- Datum: the hip axis, y up.
- Job: hang a powered leg from the side arm of a walking trainer.
- Drive, on the outer face: output with twelve M4 threads on a 57 mm circle, centred by a 40 mm ring. A 16 mm stop pin circles at 68 mm radius. It must stop 30° behind and 105° ahead of straight down.
- Arm housing: four 9 mm holes at x = ±20, y = 103 and 168. The housing's wall starts 83 mm from the axis.
- Inner face: a guard ring, four M4 screws on a 102 mm circle, and a 68 mm flange with a 40 mm spigot, clamped by the drive's twelve screws. The user sits against this side, so nothing may stand out at the housing's holes.
- Load: 150 N m about the axis, and 1,000 N down, 74 mm inboard of the plate's middle.
- One part for both legs, 200 a year.

One flat part has to join drive and arm, stop the swing and fit either leg. I mill it from 12 mm 7075-T6 plate and anodise it black.

The lower end is a disc of 160 mm, wide enough to close the stop slot all round. The slot is 17 mm wide for the 16 mm pin, so the pin lands 0.4° past each end. At 150 N m it presses with 2.2 kN. The 70 mm neck carries the four M8 screws.

Turned over, the plate serves the other leg, and the slot's long side still points forward. So the M8 holes are countersunk from both faces. That thins the lower screw row to a section modulus of about 960 mm³. There 1,000 N x 74 mm gives 77 MPa, far under the alloy's yield of about 500, which leaves a wide reserve for knocks.

CAD program (FreeCAD, mm):

```python
"""Hip hanger. Countersunk from both faces, as it is turned over for the left leg."""

import math
import FreeCAD as App
import Part
from FreeCAD import Vector

CLEAR = {3: 3.4, 4: 4.5, 5: 5.5, 6: 6.6, 8: 9, 10: 11}
SINK = {4: 9, 6: 13.5, 8: 18}  # countersinks for ISO 10642
HIP_FLEX = 105
HIP_EXTEND = 30
LINK_T = 12
HANGER_PLATE_W, HANGER_PLATE_TOP = 70, 183
HANGER_BOLTS = [(x, y) for x in (-20, 20) for y in (103, 168)]
HEAD_R = 80
GUARD_SCREWS = 4
LEAD_IN = 0.5
END_PIN_R = 68
END_SLOT = 17
GEAR_PCD = 102
GEAR_HOLES = 12
OUTPUT_PCD = 57
PILOT_D = 40


def polar(radius, degrees):
    return Vector(radius * math.cos(math.radians(degrees)), radius * math.sin(math.radians(degrees)), 0)


def circle_of(diameter, count, start=0):
    return [polar(diameter / 2, start + 360 * k / count) for k in range(count)]


def line(start, end):
    return Part.LineSegment(start, end).toShape()


def arc(start, middle, end):
    return Part.Arc(start, middle, end).toShape()


def plate(edges):
    return Part.Face(Part.Wire(edges)).extrude(Vector(0, 0, LINK_T))


HEAD_TAPS = circle_of(GEAR_PCD, GUARD_SCREWS, 45)


def rims(part, diameter):
    return [e for e in part.Edges if isinstance(e.Curve, Part.Circle) and abs(2 * e.Curve.Radius - diameter) < 0.001]


def head_outline(neck, length, radius):
    """The disc and its neck, with the neck's corners rounded at the top and where it meets the disc."""
    half = neck / 2
    angle = math.degrees(math.acos((half + radius) / (HEAD_R + radius)))
    root = polar(HEAD_R + radius, angle)  # centre of the fillet between disc and neck
    corner = Vector(half - radius, length - radius, 0)

    on_disc = polar(HEAD_R, angle)
    root_mid = root + polar(radius, 180 + angle / 2)
    on_neck = Vector(half, root.y, 0)
    side_top = Vector(half, corner.y, 0)
    corner_mid = corner + polar(radius, 45)
    top_end = Vector(corner.x, length, 0)

    def left(p):
        return Vector(-p.x, p.y, 0)

    return [
        arc(on_disc, root_mid, on_neck),
        line(on_neck, side_top),
        arc(side_top, corner_mid, top_end),
        line(top_end, left(top_end)),
        arc(left(top_end), left(corner_mid), left(side_top)),
        line(left(side_top), left(on_neck)),
        arc(left(on_neck), left(root_mid), left(on_disc)),
        arc(left(on_disc), Vector(0, -HEAD_R, 0), on_disc),
    ]


def arc_slot(radius, start, end, width):
    inner, outer = radius - width / 2, radius + width / 2
    middle = (start + end) / 2
    return [
        arc(polar(outer, start), polar(outer, middle), polar(outer, end)),
        arc(polar(outer, end), polar(radius, end) + polar(width / 2, end + 90), polar(inner, end)),
        arc(polar(inner, end), polar(inner, middle), polar(inner, start)),
        arc(polar(inner, start), polar(radius, start) + polar(width / 2, start - 90), polar(outer, start)),
    ]


def joint_head(back, forward, neck, length):
    """The link above a drive: a disc on the reducer's output, with a closed slot in which the stop pin swings."""
    link = plate(head_outline(neck, length, 8))
    link = link.cut(plate(arc_slot(END_PIN_R, -90 - back, forward - 90, END_SLOT)))
    link = link.cut(Part.makeCylinder(PILOT_D / 2, LINK_T))
    for points, hole in ((circle_of(OUTPUT_PCD, GEAR_HOLES), CLEAR[4]), (HEAD_TAPS, 4)):
        for point in points:
            link = link.cut(Part.makeCylinder(hole / 2, LINK_T, point))
    return link.makeChamfer(LEAD_IN, rims(link, PILOT_D))


hanger = joint_head(HIP_EXTEND, HIP_FLEX, HANGER_PLATE_W, HANGER_PLATE_TOP)
for x, y in HANGER_BOLTS:
    hanger = hanger.cut(Part.makeCylinder(CLEAR[8] / 2, LINK_T, Vector(x, y, 0)))
    for z, way in ((LINK_T, 1), (0, -1)):
        # at 90 degrees the countersink is as deep as its radius
        sink = Part.makeCone(SINK[8] / 2, 0, SINK[8] / 2, Vector(x, y, z), Vector(0, 0, -way))
        hanger = hanger.cut(sink)

result = hanger
Part.show(result)
```
